Housing of a prosthetic wrist's bearings and gears. Depths run from its front face toward the elbow; the pinion's side is 90°.

- It slides into a 43.2 mm sleeve that starts at 1.5; in front of that the bore is 45. Two M3 screws enter at depth 19, at 60° and 120°.
- Bearings on the hand's spindle: 15 × 24 × 5 at 0 to 5, 10 × 19 × 5 at 11 to 16. The spindle is 15 across as far as 5.5, then 12.5 up to the second bearing.
- Gear: 20.7 across, at 17 to 21. Pinion: 8.3 across, 13.5 off the axis, at 16.6 to 21.4; its bush, 6 across, lies at 13.5 to 16.
- Motor plate at 25: M2 screws at 30°, 150°, 270° and 2 mm dowels at 0° and 180°, all at radius 18.4. The heads of the motor's two M1.6 screws stand 1.3 in front of the plate, and reach 16.2 from the axis.
- Load: 100 N sideways, 98 in front.
- 200 a year.

With 100 N at 98 mm and bearings 11 mm apart, each bearing seat takes 900 to 1,000 N, so both seats belong in one stiff piece. It is turned from 6061 from both ends.

Only two lands touch the sleeve, at 43.15 mm: 3.5 mm behind the flange and 8 mm round the gear cup. Both are turned in one chucking. Between them the body necks down to 27 mm to save mass. The 44.6 mm flange stops against the sleeve.

The cup's 32.6 mm bore clears the gear, and the heads of the motor's screws by 0.1 mm, but not the pinion, whose teeth reach 17.7 mm from the axis. A 9 mm pocket makes room there. Pocket, bush seat and dowel holes are cut in one set-up, trued to the rear bearing's seat, since that seat, the bush seat and the dowels set the gears' centre distance. The cup's wall is thick enough to take the M2 threads and dowels from behind and the M3 threads from the side.

CAD program (CadQuery, mm):

```python
"""Wrist ring. Its front face lies at z = -14, and z falls toward the elbow."""

import math
import cadquery as cq

FINE_MODULE = 0.5
PINION_TEETH = 14
BOND = 0.03
WRIST_BORE, WRIST_FRONT, WRIST_LAND, WRIST_BACK = 45, -14, 5, -39
SLEEVE_FRONT = -15.5
SLEEVE_BORE = 43.2
SLEEVE_PLAY = 0.05
WRIST_REAR_LAND = (-37, -29)  # the ring lies in the sleeve on two lands, this one and the one behind its flange
WRIST_WAIST_D = 27
WRIST_CUP_D = 41
WRIST_CUP_BORE = 32.6
WRIST_CUP_FLOOR = 4.5
WRIST_PLATE_SCREW_R = 18.4
WRIST_BEARING, WRIST_REAR_BEARING, WRIST_REAR_BEARING_AT = (15, 24, 5), (10, 19, 5), -30
WRIST_SHOULDERS = (22, 17)
WRIST_DOWEL = (2, 6)
WRIST_SCREW_ANGLE = 30
WRIST_SCREW_AT = -33
WRIST_POCKET_D = 9
WRIST_GEAR_TEETH = 40
PINION_BUSH = (4.5, 6, 2.5)
WRIST_CENTRES = FINE_MODULE * (WRIST_GEAR_TEETH + PINION_TEETH) / 2
PITCH = {1.6: 0.35, 2: 0.4, 2.5: 0.45, 3: 0.5}


def polar(r, angle):
    return (r * math.cos(math.radians(angle)), r * math.sin(math.radians(angle)))


WRIST_PLATE_SCREWS = [polar(WRIST_PLATE_SCREW_R, 30 + 120 * k) for k in range(3)]
WRIST_DOWELS = [polar(WRIST_PLATE_SCREW_R, 180 * k) for k in range(2)]
WRIST_SCREW_WAYS = [(*polar(1, 90 + side * WRIST_SCREW_ANGLE), 0) for side in (1, -1)]


def turned(*corners):
    """A turned piece, from the (diameter, z) corners of its half section."""
    return cq.Workplane("XZ").polyline([(d / 2, z) for d, z in corners]).close().revolve(360, (0, 0), (0, 1))


def tapped(d, depth):
    """A blind tapped hole, up from z = 0, with its drilled run-out and the drill's point."""
    core, end = d - PITCH[d], depth + 2 * PITCH[d]
    return turned((0, 0), (d, 0), (d, depth), (core, depth), (core, end), (0, end + 0.3 * core))


def wrist_ring_blank():
    flange, land, seat, rear, cup = WRIST_BORE - 0.4, SLEEVE_BORE - SLEEVE_PLAY, WRIST_BEARING[1], WRIST_REAR_BEARING[1], WRIST_REAR_BEARING_AT
    front, floor, shoulder, (low, high) = WRIST_FRONT - WRIST_BEARING[2], cup + WRIST_CUP_FLOOR, cup + WRIST_REAR_BEARING[2], WRIST_REAR_LAND
    chamfer = 0.3
    return turned(
        (WRIST_CUP_BORE, WRIST_BACK),
        (WRIST_CUP_D, WRIST_BACK),
        (land, low),
        (land, high),
        (WRIST_CUP_D, high),
        (WRIST_CUP_D, floor),
        (WRIST_WAIST_D, floor),
        (WRIST_WAIST_D, WRIST_FRONT - WRIST_LAND),
        (land, WRIST_FRONT - WRIST_LAND),
        (land, SLEEVE_FRONT),
        (flange, SLEEVE_FRONT),
        (flange, WRIST_FRONT - chamfer),
        (flange - 2 * chamfer, WRIST_FRONT),
        (seat + 2 * chamfer, WRIST_FRONT),
        (seat, WRIST_FRONT - chamfer),
        (seat, front),
        (WRIST_SHOULDERS[0], front),
        (WRIST_SHOULDERS[0], shoulder + 2),
        (WRIST_SHOULDERS[1], shoulder + 2),
        (WRIST_SHOULDERS[1], shoulder),
        (rear, shoulder),
        (rear, cup + chamfer),
        (rear + 2 * chamfer, cup),
        (WRIST_CUP_BORE, cup),
    )


back = cq.Workplane("XY", origin=(0, 0, WRIST_BACK))

pocket = back.center(0, WRIST_CENTRES).circle(WRIST_POCKET_D / 2).extrude(WRIST_REAR_BEARING_AT - WRIST_BACK)  # room for the pinion
bush = (
    cq.Workplane("XY", origin=(0, WRIST_CENTRES, WRIST_REAR_BEARING_AT))
    .circle(PINION_BUSH[1] / 2)
    .extrude(PINION_BUSH[2] + 1)
)
dowels = back.pushPoints(WRIST_DOWELS).circle((WRIST_DOWEL[0] + BOND) / 2).extrude(WRIST_DOWEL[1])

ring = wrist_ring_blank().cut(pocket).cut(bush).cut(dowels)

for x, y in WRIST_PLATE_SCREWS:
    ring = ring.cut(tapped(2, 4).translate((x, y, WRIST_BACK)))

for way in WRIST_SCREW_WAYS:
    spot = (way[0] * SLEEVE_BORE / 2, way[1] * SLEEVE_BORE / 2, WRIST_SCREW_AT)
    ring = ring.cut(cq.Workplane(cq.Plane(spot, (0, 0, 1), way)).circle(1.5).extrude(-7))  # M3

result = ring
```
